A small drone's rotor has two folding blades held between a lower and an upper plate. This is the upper plate. Datum in mm: the shaft's axis, at the top face of the lower plate.

1. Blades pivot 7.2 either side of the shaft. Their roots are 2.4 thick and 7.2 across, with 3.2 holes, and must swing freely.
2. The lower plate is 1.6 thick. At each pivot it has a seat 3.16 across and 0.5 deep, and a 1.6 hole through which a screw 1.4 x 5 comes from below.
3. A boss on the lower plate rises 2.6 in the middle. It is 8.2 across, cut back to a radius of 4.15 round each pivot.
4. At 15,000 rpm each blade pulls outward with about 60 N.
5. No fastener may show on top, and the rotor should end in a smooth cap no more than 9 high.
6. Each craft has four: 240,000 a year.

Each pivot has to carry 60 N without letting the plates pinch a blade. I mould the plate in glass-filled nylon, PA6-GF30, with two 3 mm posts that serve as the pivots.

The posts enter the lower plate's seats by 0.5 mm, so both ends are held. In double shear the pull gives about 5 MPa. The plate rests on the central boss, which sets a gap of 2.6 mm: the 2.4 mm roots keep 0.2 mm of play however hard the screws are driven.

Pilot holes 4.4 mm deep run up the posts from below. The screws reach 3.9 mm into them, and the top stays closed. The plate is 2 mm thick, with a dome in the middle that ends 8 mm above the datum. The dome is hollow, with 2 mm left at its crown to match the plate, so there is no thick lump to sink as it cools.

CAD program (CadQuery, mm):

```python
"""Upper hub, drawn at its height in the craft: the brief's datum lies at z = 46.4."""

import math
import cadquery as cq

HUB_Z = 44.8
HUB_PLATES, HUB_GAP = (1.6, 2.0), 2.6
HUB_WIDTH, HUB_END_R, DOME_R, DOME_TOP = 9, 3.8, 4.1, 54.4
PIVOT_R = 7.2
PIVOT_D = 3


def tan(degrees):
    return math.tan(math.radians(degrees))


def post(x, y, free, root, d, draft=0.5):
    """A round boss, pin or cored hole along z: d across at its free end, wider toward its root."""
    long = abs(root - free)
    return cq.Solid.makeCone(
        d / 2, d / 2 + long * tan(draft), long, cq.Vector(x, y, free), cq.Vector(0, 0, root - free)
    )


UPPER_PLATE_Z = HUB_Z + HUB_PLATES[0] + HUB_GAP
POST_SEAT = 0.5                 # the posts enter the lower plate so far


def hub_plan(inside=0.0):
    r, bulge = HUB_END_R - inside, HUB_WIDTH / 2 - HUB_END_R
    flank = cq.Vector(PIVOT_R, (PIVOT_R ** 2 - bulge ** 2) / (2 * bulge), 0).normalized()
    x, y = PIVOT_R + flank.x * r, flank.y * r      # where flank and end are tangent
    return (
        cq.Workplane("XY", origin=(0, 0, UPPER_PLATE_Z))
        .moveTo(x, y)
        .threePointArc((PIVOT_R + r, 0), (x, -y))
        .threePointArc((0, -(r + bulge)), (-x, -y))
        .threePointArc((-(PIVOT_R + r), 0), (-x, y))
        .threePointArc((0, r + bulge), (x, y))
        .close()
    )


foot = HUB_Z + HUB_PLATES[0] - POST_SEAT

plate = hub_plan().extrude(HUB_PLATES[1] - 0.4).faces(">Z").edges().fillet(0.4)
dome = cq.Workplane("XY", origin=(0, 0, DOME_TOP - DOME_R)).sphere(DOME_R, angle1=0)
posts = (
    cq.Workplane("XY", origin=(0, 0, foot))
    .rarray(2 * PIVOT_R, 1, 2, 1)
    .circle(PIVOT_D / 2)
    .extrude(UPPER_PLATE_Z - foot)
)

result = (
    plate
    .union(hub_plan(0.8).extrude(HUB_PLATES[1]))
    .union(dome)
    .cut(cq.Workplane(obj=post(0, 0, DOME_TOP - 2, UPPER_PLATE_Z, DOME_R, draft=10)))
    .union(posts)
)
for way in (1, -1):
    result = result.cut(cq.Workplane(obj=post(way * PIVOT_R, 0, foot + 4.4, foot, 1.1)))
```
